Holds the free-turning pivot of a small loader's right arm; a motor drives the other arm. Datum: the centreline of an upright post, at the top of the rail it stands on.

- Pivot: 50 mm ahead and 33 mm up. It must line up with the left pivot, which is located from the same rail's top and front face.
- Bush at the pivot: 9 mm outside, with an 18 mm flange.
- Post: 25.4 mm square, 76 mm tall, with a 6.5 mm slot for M5 nuts up the middle of its side.
- Rail: its front face is 12.7 mm ahead.
- Load: up to 45 N in the plate's plane. Side loads are taken elsewhere.
- Dry indoor use.
- 10 a year, as cheap as will serve.

The load is small and lies in the plane of the plate, so I look for the cheapest sheet that will do. On a 9 mm bush, 45 N over 6 mm of thickness is 0.8 MPa. Fibreboard bears that in a dry room, and a laser cuts it in one pass.

Lining up with the left pivot matters more. The plate stands on the rail's top and hooks 7 mm down over its front edge. The rail therefore sets the height and the fore-and-aft place, and two M5 screws hold the plate there.

The screws sit 15 mm above and below the pivot's height. The load's moment is 45 x 50 = 2.25 N m, or 75 N on each. The front is rounded to 29 mm about the pivot.

The bush's seat is drilled to 9.2 mm after cutting, which leaves a thin gap for glue.

CAD program (CadQuery, mm):

```python
"""Idle plate. The origin is the pivot; x points ahead, y up. RAIL_TOP and LIFT_Z are heights above the floor."""

import cadquery as cq

CLEAR = {2.5: 2.9, 3: 3.4, 4: 4.5, 5: 5.5, 6: 6.6}  # clearance holes, ISO 273 medium
SECTION = 25.4
RAIL_TOP = 90
HALF = SECTION / 2
LIFT_Y = -50
LIFT_Z = 123
MOUNT_T, MOUNT_R, MOUNT_SCREWS = 6, 29, 15
MOUNT_TOE = 7  # both plates stand on the front rail and hook over its edge, which puts the two pivots in line
BUSH_SEAT = 9.2


def mount_outline():
    """Round about the lift axis, square at the back of the post, with a foot on the rail."""
    back, edge, foot = LIFT_Y - HALF, LIFT_Y + HALF, RAIL_TOP - LIFT_Z
    return (
        cq.Workplane("XY")
        .moveTo(0, -MOUNT_R)
        .threePointArc((MOUNT_R, 0), (0, MOUNT_R))
        .lineTo(back, MOUNT_R)
        .lineTo(back, foot)
        .lineTo(edge, foot)
        .lineTo(edge, foot - MOUNT_TOE)
        .lineTo(edge + MOUNT_TOE, foot - MOUNT_TOE)
        .lineTo(edge + MOUNT_TOE, -MOUNT_R)
        .close()
    )


plate = (
    mount_outline()
    .extrude(MOUNT_T)
    .edges("|Z")
    .edges("<X or <Y")
    .fillet(2)
    .faces(">Z")
    .workplane(origin=(0, 0, 0))
    .pushPoints([(LIFT_Y, MOUNT_SCREWS), (LIFT_Y, -MOUNT_SCREWS)])
    .hole(CLEAR[5])
    .faces(">Z")
    .workplane(origin=(0, 0, 0))
    .hole(BUSH_SEAT)
)

result = plate
```
